Datum: the pivot's centre. "In" is towards the gripper's axis, 21 mm away.

- Turns a rod's 8 mm vertical stroke into 10 mm of horizontal jaw travel.
- Pivot: a fixed 6 m6 pin, in a slot 8.2 wide.
- Rod: a groove 6.1 high round a 7.5 neck, between a 16 collar above and a 14 shoulder below. Its middle moves from 4 below to 4 above the pivot.
- Jaw: a 4 mm cross pin that runs level at height 18.5, from 2.9 in to 7.1 out.
- Room: a plate stands 8.5 out, up to height 9. From 9.5 to 15 there is a window from 8 in to 11.6 out. The jaw's pocket ends at 22.
- Worst load, at 12 bar: 1,742 N at the rod, 2.4 kN on the pivot. At the jaw pin, 1.4 kN outward or 1.3 kN inward; 1.17 kN inward when the pin is furthest out.
- Greased; 1,500 a year.

The outline is flat, so it is milled from 16MnCr5 bar, 8 mm thick, then case-hardened and ground on sides, bore and fork.

The inner arm is 15.3 mm long and swings 15.2° each way. Its nose has a 3 mm radius and is cut flat 1.3 mm past its centre; a full round would reach 2.7 mm from the axis and hit the neck. Line contact runs to roughly 1,800 MPa, hence the hard case.

The jaw pin's path is not centred over the pivot. Setting the fork 2 mm outward makes the swing equal on both sides. The slot is 4.04 mm wide and long enough to hold the pin at both ends. The outer prong is about 2.6 mm thick beside the slot's root. With the pin furthest out it sees 1,170 × 2.7 / 9.3 ≈ 340 MPa.

The outer edge is waisted to pass the plate, and the bore is chamfered on both sides.

The model, in FreeCAD:

```python
"""Lever at mid-swing, lying on its side: in is -X, up is Y, and the origin is on the pivot's axis in one side face, 4 mm from the pivot's centre."""

import math
import FreeCAD as App
import Part
from FreeCAD import Vector

LEAD = 0.5  # lead-in chamfers
SLIDE_PLAY = 0.04
PIVOT_D = 6
LEVER_IN = 15.3  # pivot to the round end in the rod's groove
LEVER_T = 8
LEVER_HUB_R = 6
LEVER_NOSE_R = 3
LEVER_NOSE_FLAT = 1.3  # the nose ends so far past its centre, to leave room for the rod's neck
LEVER_ARM = 1  # half thickness of the tapered arm at the nose's centre
LEVER_FILLET = 2.2  # behind the nose
LEVER_ELBOW_R = 3
LEVER_BACK = ((5.4, 11), (6.4, 16))  # waist that clears the plate, and shoulder of the outer prong
FORK_X = 2  # the fork stands so far outward of the pivot, so that the open jaw still covers its window
FORK = (18, 20.7, 3.9)  # centre of the root, tip, from the slot's middle to the inner prong's corner
FORK_TIP_R = 0.7
JAW_PIN_D = 4


def polar(r, angle, z=0):
    return Vector(r * math.cos(math.radians(angle)), r * math.sin(math.radians(angle)), z)


def tangent(x, y, side):
    """Angle at which a line from (x, y) touches the hub."""
    return math.degrees(math.atan2(y, x) + side * math.acos(LEVER_HUB_R / math.hypot(x, y)))


def upright_edges(shape, points):
    """The edges along z that stand on the given points of the outline."""
    middles = [p + Vector(0, 0, LEVER_T / 2) for p in points]
    return [e for e in shape.Edges if any(e.CenterOfMass.distanceToPoint(m) < 1e-3 for m in middles)]


def lever_body():
    """Hub, inner arm with its round nose, and the forked upright arm."""
    root, tip, prong = FORK
    slot = JAW_PIN_D + SLIDE_PLAY
    waist, shoulder = [Vector(x, y, 0) for x, y in LEVER_BACK]
    outer_tip = Vector(shoulder.x, tip, 0)
    inner_tip = Vector(FORK_X - prong, tip, 0)

    arm_angle = tangent(-LEVER_IN, LEVER_ARM, -1)
    fork_angle = tangent(inner_tip.x, inner_tip.y, 1)
    back_angle = tangent(waist.x, waist.y, -1)

    # the arm's upper side and the fork's inner side both touch the hub and meet in the elbow
    elbow = polar(LEVER_HUB_R / math.cos(math.radians((fork_angle - arm_angle) / 2)), (arm_angle + fork_angle) / 2)

    # corners where the arm runs into the round nose
    nose = Vector(-LEVER_IN, 0, 0)
    arm_distance = LEVER_HUB_R + LEVER_IN * math.cos(math.radians(arm_angle))
    neck_top = nose + polar(LEVER_NOSE_R, arm_angle - math.degrees(math.acos(arm_distance / LEVER_NOSE_R)))
    neck_bottom = Vector(neck_top.x, -neck_top.y, 0)

    flat_y = math.sqrt(LEVER_NOSE_R**2 - LEVER_NOSE_FLAT**2)
    flat_top = nose + Vector(-LEVER_NOSE_FLAT, flat_y, 0)
    flat_bottom = nose + Vector(-LEVER_NOSE_FLAT, -flat_y, 0)

    slot_outer = Vector(FORK_X + slot / 2, root, 0)
    slot_inner = Vector(FORK_X - slot / 2, root, 0)
    arm_end = polar(LEVER_HUB_R, -arm_angle)
    back_start = polar(LEVER_HUB_R, back_angle)

    edges = [
        Part.LineSegment(flat_top, flat_bottom).toShape(),
        Part.Arc(flat_bottom, nose + Vector(0, -LEVER_NOSE_R, 0), neck_bottom).toShape(),
        Part.LineSegment(neck_bottom, arm_end).toShape(),
        Part.Arc(arm_end, polar(LEVER_HUB_R, (back_angle - arm_angle) / 2), back_start).toShape(),
    ]
    edges += Part.makePolygon([
        back_start,
        waist,
        shoulder,
        outer_tip,
        Vector(slot_outer.x + LEAD, tip, 0),
        Vector(slot_outer.x, tip - LEAD, 0),
        slot_outer,
    ]).Edges
    edges.append(Part.Arc(slot_outer, Vector(FORK_X, root - slot / 2, 0), slot_inner).toShape())
    edges += Part.makePolygon([
        slot_inner,
        Vector(slot_inner.x, tip - LEAD, 0),
        Vector(slot_inner.x - LEAD, tip, 0),
        inner_tip,
        elbow,
        neck_top,
    ]).Edges
    edges.append(Part.Arc(neck_top, nose + Vector(0, LEVER_NOSE_R, 0), flat_top).toShape())

    body = Part.Face(Part.Wire(edges)).extrude(Vector(0, 0, LEVER_T))
    # the waist behind the nose clears the rod's collar
    body = body.makeFillet(LEVER_FILLET, upright_edges(body, [neck_top, neck_bottom]))
    body = body.makeFillet(LEVER_ELBOW_R, upright_edges(body, [elbow, waist, shoulder]))
    return body.makeFillet(FORK_TIP_R, upright_edges(body, [outer_tip, inner_tip]))


bore = PIVOT_D + SLIDE_PLAY
lever = lever_body().cut(Part.makeCylinder(bore / 2, LEVER_T + 2, Vector(0, 0, -1)))
bore_edges = [e for e in lever.Edges if isinstance(e.Curve, Part.Circle) and abs(e.Curve.Radius - bore / 2) < 1e-3]
lever = lever.makeChamfer(LEAD, bore_edges)

result = lever
Part.show(result)
```
